Ten times a year we need a lid for a junction box on a machine's deck.

The box base is a bent strip, 500 mm long and 192 mm wide, with end walls but no long sides. Its top flanges lie 133 mm above the deck and hold M4 nuts at ±70 across and ±240 along, measured from the middle. The lid must close the top and both long sides.

It may reach 100 mm to either side of the middle; on the outer side the bed ends there. Along the first 35 mm from the box's front end, a pad welded to the bed's flank stands right at that limit and rises 25 mm above the deck. At the front a duct cover ends 1 mm before the box. The lid has no earth lead of its own, so it must be earthed through its screws. Expect a hand leaning on it, and frequent removal.

Top and two sides are one U of 2 mm DC01, laser-cut and bent twice. It lifts straight off after four screws and leaves the wiring open from both sides.

It is 200 mm wide outside and 196 mm inside, so it passes the 192 mm base with 2 mm on each side and ends flush with the bed. It is 500 mm long, the same as the base, so it stays clear of the duct cover in front.

A plain outer side would have no gap to the pad on the bed's flank, so paint or a bend slightly out of size would make the lid bind there. The lower front corner of that side, the left one seen from the front, therefore has a notch 37 mm long and 26 mm high. This clears the pad by 2 mm, and the pad, which stands just outside, covers the notch except for that gap. The notch also shows which way round the lid goes.

The top's underside rests on the flanges at 133 mm. The sides end 1 mm above the deck. That way the lid sits on the flanges and cannot rock on its lower edges.

Four 4.5 mm holes take M4 screws. Toothed washers under their heads bite through the powder coat and earth the lid. Its outer edges have a 0.3 mm break, since the lid is handled often.

The part in build123d (millimetres):

```python
"""Signal box cover."""

import math
from collections import namedtuple
from itertools import groupby
from build123d import *

UP = (0, 0, 1)
DOWN = (0, 0, -1)
RIGHT = (1, 0, 0)
Metric = namedtuple("Metric", "pitch core clear head key sink")  # ISO 261, ISO 273, ISO 4762
M = {
    3: Metric(0.5, 2.5, 3.4, 5.5, 2.5, 6.5),
    4: Metric(0.7, 3.3, 4.5, 7, 3, 8),
    5: Metric(0.8, 4.2, 5.5, 8.5, 4, 10),
    6: Metric(1, 5, 6.6, 10, 5, 11),
    8: Metric(1.25, 6.8, 9, 13, 6, 15),
    10: Metric(1.5, 8.5, 11, 16, 8, 18),
    16: Metric(2, 14, 17.5, 24, 14, 26),
    20: Metric(2.5, 17.5, 22, 30, 17, 33),
    25: Metric(1.5, 23.5, None, None, None, None),  # fine pitch
}
LEAD_IN = 0.5
EDGE_BREAK = 0.3
SHEET = 2
DUCT_W = 200
BOX_L = 500
BOX_H = 135
NOTCH = (37, 26)  # length and height; clears the pad on the bed's flank by 2
EARTH_Y = 200
EARTH_Z = 100
LID_SOCKET_Y, LID_SCREWS = -90, (140, 480)
Socket = namedtuple("Socket", "flange face mouth thread tail nut")
M23_SOCKET = Socket(34, 12, 20, 25, 18, 30)
Bore = namedtuple("Bore", "kind d depth through sink way at")


def row(pitch, count):
    return [pitch * (k - (count - 1) / 2) for k in range(count)]


def pair(span):
    return row(span, 2)


def grid(xs, ys, zs):
    return [(x, y, z) for x in xs for y in ys for z in zs]


def drilled(d, depth, spots, way=DOWN, sink=None):
    return [Bore("drilled", d, depth, True, sink, way, at) for at in spots]


def clear(size, depth, spots, way=DOWN, sunk=0):
    """Clearance holes for metric screws, counterbored so deep."""
    return drilled(M[size].clear, depth, spots, way, (M[size].sink, sunk) if sunk else None)


def pilot_depth(hole):
    """How deep the drill goes before a blind hole is tapped or reamed."""
    return hole.depth + (3 * M[hole.d].pitch if hole.kind == "tapped" else 0.5)


LID_HOLES = {
    "screw": clear(4, SHEET, grid(pair(LID_SCREWS[0]), pair(LID_SCREWS[1]), [BOX_H])),
    "socket": drilled(M23_SOCKET.thread + 0.4, SHEET, [(0, LID_SOCKET_Y, BOX_H)]),
    "earth": clear(6, SHEET, [(-DUCT_W / 2, EARTH_Y, EARTH_Z)], RIGHT),
}


def listed(holes):
    return [hole for group in holes.values() for hole in group] if isinstance(holes, dict) else list(holes)


def mouth(hole):
    return Location(Plane(hole.at, z_dir=-Vector(hole.way)))


def cut(holes):
    """Cuts the holes into the part that is being built."""
    for _, alike in groupby(listed(holes), lambda h: h[:5]):
        alike = list(alike)
        hole = alike[0]
        with Locations(*map(mouth, alike)):
            if hole.kind == "countersunk":
                CounterSinkHole(hole.d / 2, hole.sink[0] / 2, hole.depth, 90)
            elif hole.sink:
                CounterBoreHole(hole.d / 2, hole.sink[0] / 2, hole.sink[1], hole.depth)
            elif hole.kind == "reamed":
                CounterSinkHole(hole.d / 2, hole.d / 2 + LEAD_IN, hole.depth, 90)
            else:
                Hole(hole.d / 2, hole.depth)
            if not hole.through:
                Hole((M[hole.d].core if hole.kind == "tapped" else hole.d - 0.2) / 2, pilot_depth(hole))


def folded(plane, line, t, r=None):
    """Section of a sheet that lies to the left of the line and is bent to the inside radius r."""
    r = r or t
    line = [Vector(p) for p in line]
    normals = [Vector(UP).cross(b - a).normalized() for a, b in zip(line, line[1:])]
    mitres = [normals[0], *((a + b) / (1 + a.dot(b)) for a, b in zip(normals, normals[1:])), normals[-1]]
    other = [p + m * t for p, m in zip(line, mitres)]
    with BuildSketch(plane) as section:
        Polygon(*line, *other[::-1], align=None)
        for k in range(1, len(line) - 1):
            outer, inner = (line[k], other[k]) if normals[k - 1].cross(normals[k]).Z > 0 else (other[k], line[k])
            fillet(section.vertices().sort_by_distance(inner)[0], r)
            fillet(section.vertices().sort_by_distance(outer)[0], r + t)
    return section.sketch


def deburr(part, size, t=SHEET):
    """Breaks the cut outline of the sheet or plate that is being built, on both sides; size 0 leaves it as cut."""
    if size:
        across = part.edges().filter_by(lambda edge: math.isclose(edge.length, t))
        rim = part.faces().filter_by(lambda face: any(edge in across for edge in face.edges()))
        chamfer([edge for edge in rim.edges() if edge not in across], size)


edge = EDGE_BREAK
holes = LID_HOLES["screw"]
edge = edge

with BuildPart() as part:
    line = [(DUCT_W / 2, 1), (DUCT_W / 2, BOX_H), (-DUCT_W / 2, BOX_H), (-DUCT_W / 2, 1)]
    extrude(folded(Plane.XZ, line, SHEET), BOX_L / 2, both=True)
    with BuildSketch(Plane.YZ):  # the notch in the outer side's lower front corner
        with Locations((-BOX_L / 2, 1)):
            RectangleRounded(2 * NOTCH[0], 2 * NOTCH[1], SHEET)
    extrude(amount=-DUCT_W, mode=Mode.SUBTRACT)
    deburr(part, edge)
    cut(holes)

result = part.part
```
